A small servo motor has to be joined to the strain-wave gear that rolls a robot's forearm. Design the piece between them, which also closes the gear's grease space.

Datum: the gear's rear face, on the common axis.
- Gear: a Ø70 register stands 2 mm proud. Eight M5 screws on Ø82, the first at 22.5°, pass through this piece and the gear into the wall beyond.
- Motor: 80 mm square, Ø70 register 3 mm proud, four M5 screws on Ø90 at 45°. Its shaft has a seal of its own, is 28 mm long and must end 14 mm inside the gear's rear face.
- Grease comes in through an M6 nipple pipe at 0° and leaves at an M6 plug at 180°.
- Nothing may stand beyond radius 55.

The motor turns with up to 1.5 N m. The eight screws also hold the gear against 96 N m. 0 to 45 °C. Needed: 1,200 a year.

The shaft's length settles the thickness: 28 − 14 = 14 mm between motor and gear. Both registers are Ø70, so one straight bore takes them both and keeps them in line. That makes the piece a plain ring, Ø102 outside, turned from 6061-T6 tube. The torque is small and aluminium is stiff enough.

The eight gear screws are sunk in counterbores 10 mm wide and 6 mm deep, so the motor sits flat over their heads. That leaves 8 mm of metal under them. The wall between counterbore and bore is only 1 mm. It bears hardly any load, but it keeps the grease in, and the bore's 0.3 mm chamfer leaves just 0.7 mm of it to seal against the motor's face. So liquid gasket goes on both end faces and round the motor's 3 mm register.

The motor's four M5 threads go right through, between the counterbores. The two grease ports are M6 threads drilled radially through the 16 mm wall at 0° and 180°, midway between gear screws and 7.5 mm from the motor's face.

CAD program (CadQuery, mm):

```python
"""Roll motor flange. z runs along the common axis from motor to gear: the motor's face is at z = -19, and the gear's rear face, the brief's datum, at z = -5."""

import cadquery as cq

EDGE = 0.3  # chamfer of turned edges
CLEAR = {3: 3.4, 4: 4.5, 5: 5.5, 6: 6.6, 8: 9, 10: 11, 12: 13.5, 16: 18}
FLAT_MOTOR_PILOT = 70
BULKHEAD_X = 12
ROLL_UNIT_T = 17
ROLL_MOTOR_X = -19
ROLL_PORT_X = ROLL_MOTOR_X + 7.5
ROLL_FLANGE_D = 102

flange = (
    cq.Workplane("XY", origin=(0, 0, ROLL_MOTOR_X))
    .circle(ROLL_FLANGE_D / 2)
    .circle(FLAT_MOTOR_PILOT / 2)
    .extrude(BULKHEAD_X - ROLL_UNIT_T - ROLL_MOTOR_X)
    .faces("|Z")
    .edges()
    .chamfer(EDGE)
)

# gear unit's screws, heads sunk in the motor's side
flange = (
    flange.faces("<Z")
    .workplane()
    .polarArray(82 / 2, 22.5, 360, 8)
    .cboreHole(CLEAR[5], 10, 6)
)

# motor's screws, tapped M5 through
flange = (
    flange.faces("<Z")
    .workplane()
    .polarArray(90 / 2, 45, 360, 4)
    .hole(5)
)

# grease in at 0 degrees, out at 180
ports = (
    cq.Workplane("YZ", origin=(0, 0, ROLL_PORT_X))
    .circle(6 / 2)
    .extrude(ROLL_FLANGE_D, both=True)
)

result = flange.cut(ports)
```
